The small front door of a bench instrument turns on two spring hinges just inside the sill. This part carries the hinges at the right height and holds down the foot of a sheet guard that lies beneath it.

Measured from the hinge pin, Y to the rear, X from the middle of the door:
- Hinge leaves bear from Y 2.7 to 13.5, with M3 threads at Y 9 and X ±51 and ±69. Their undersides lie 5.0 mm above the base plate.
- The guard's foot, 1.21 mm thick and 148 mm wide, lies on the base plate from Y 3.5. Its upward bend begins at Y 16.1.
- The base has M3 threads at X ±25, Y 9 for the guard, and 3.4 mm holes under the hinges' threads for screws from below. The guard's foot has 3.4 mm holes at all six places.
- The door's springs give 0.08 N m at most.
- Buffer may drip on it.

Yearly need: 200.

This is a packer whose height is set by its neighbours: 5.0 mm less the guard's 1.21 leaves 3.79 mm. That is no stock thickness, so the bar is milled to it, from aluminium 6061, and anodised against the drips.

It is 12 mm wide, from Y 3.5 to 15.5. The rear edge stops 0.6 mm short of the guard's bend, so the bar lies flat on the foot and doesn't ride up on the radius. The front edge lines up with the foot and leaves the hinge knuckles free. I make it 148 mm long, so one piece packs both hinges and presses on the guard over its whole width.

Six 3.4 mm clearance holes suffice. Screws from below pass through four of them into the hinges, and two from above reach the base, so the bar needs no threads. The spring torque is too small to size anything.

The part in CadQuery (millimetres):

```python
"""Hinge bar. The hinge pin lies at Y = DOOR_Y, not at 0; Z 0 is the bar's underside, on the guard's foot."""

import cadquery as cq

T = 1.21  # 18 gauge sheet, also its inside bend radius
CLEAR = {2: 2.2, 3: 3.4, 4: 4.5}
FRONT = -151
BASE_Z, PLATE_T = 65, 8
DECK = BASE_Z + PLATE_T
DOOR_Y = FRONT + 2.5
DOOR_Z = 80.5
DOOR_R = 2.5
DOOR_HINGE_X = 60
DOOR_HOLE = 9
SILL_X = 74
DOOR_SCREW_X = [s * DOOR_HINGE_X + k * DOOR_HOLE for s in (1, -1) for k in (1, -1)]


def both(x, ys):
    return [(s * x, y) for s in (1, -1) for y in ys]


DOOR_SCREWS = [(x, DOOR_Y + DOOR_HOLE) for x in DOOR_SCREW_X]
APRON_SCREWS = both(25, [DOOR_Y + DOOR_HOLE])


def make_hinge_bar():
    return (
        cq.Workplane("XY")
        .moveTo(0, DOOR_Y + (3.5 + 15.5) / 2)
        .rect(2 * SILL_X, 15.5 - 3.5)
        .pushPoints(DOOR_SCREWS + APRON_SCREWS)
        .circle(CLEAR[3] / 2)
        .extrude(DOOR_Z - DOOR_R - DECK - T)
    )


result = make_hinge_bar()
```
